A 114 mm filler cap must stay with its tank while a spraying aircraft is refilled, since a lost cap grounds it. The tank's neck is 95 mm across at its foot, z = 0, and 100 mm over its thread; the closed cap's skirt ends at z = 4, and on its top a 12 mm post is free between a boss at z = 28 and an 18 mm hood at z = 32, with four grip fins, 30 to 51 mm from the middle, as high as the post. The cap rises 21 mm as it is unscrewed and should then lie beside the neck; pesticide and sun are constant, and 1,000 are wanted a year.

Two rings joined by a strap do this in one piece. I cut it flat from 1.5 mm EPDM on a steel-rule die; it is supple enough to bend into its loop when fitted.

The large ring has a 94.6 mm bore. It stretches by under 6% to pass the 100 mm thread, then grips the 95 mm neck. At 1.5 mm thick it fits under the skirt. The small ring's 12.6 mm bore is loose on the post, and the hood, which is fitted afterwards, keeps it there.

The strap is 12 mm wide and turns back 59 mm from the neck's middle, just outside the cap. Laid out flat, the rings' centres are about 160 mm apart. Cap and neck side by side need 57 + 50 = 107 mm, so there is slack to lift the cap off and lay it down.

The closed strap lies between two fins. The user has to hold it over them while turning the cap, which I accept.

The part in build123d (millimetres):

```python
"""Tether."""

from build123d import *

NOSE_DECK = 269
FILLER_D = 100
FILLER_H = 22
FILLER_PITCH = 6
FILLER_THREAD = (FILLER_D, FILLER_PITCH, 1.7, 2.5, 0.6, -16.5)
CUT = Mode.SUBTRACT
X = Vector(1, 0, 0)


def rectangle(x0, x1, y0, y1):
    return [(x0, y0), (x1, y0), (x1, y1), (x0, y1)]


def outline(points, plane=Plane.XY, r=0, inset=0):
    with BuildSketch(plane) as sketch:
        Polygon(*points, align=None)
        if r:
            fillet(sketch.vertices(), r)
        if inset:
            offset(amount=-inset)
    return sketch.sketch


SEAL_GAP = 2
CAP_T = 3
CAP_Z = NOSE_DECK + FILLER_H + SEAL_GAP
TETHER_W, TETHER_T, TETHER_TOP, TETHER_LOOP = 12, 1.5, CAP_Z + CAP_T + 1.2 - NOSE_DECK, 59
TETHER_RINGS = [(FILLER_D + 10, FILLER_D - 2 * FILLER_THREAD[3] - 0.4), (28, 12.6)]  # round the neck, round the cap's post
TETHER_R = (TETHER_TOP - TETHER_T) / 2

with BuildPart() as tether:
    for z, (d, bore) in zip((0, TETHER_TOP), TETHER_RINGS):
        with BuildSketch(Plane.XY.offset(z)):
            Circle(d / 2)
            Rectangle(TETHER_W, TETHER_LOOP, align=(Align.CENTER, Align.MAX))
            Circle(bore / 2, mode=CUT)
        extrude(amount=TETHER_T)
    strap = outline(rectangle(-TETHER_W / 2, TETHER_W / 2, 0, TETHER_T), Plane.XZ.offset(TETHER_LOOP))
    revolve(strap, Axis((0, -TETHER_LOOP, TETHER_T + TETHER_R), -X), 180)

result = tether.part
```
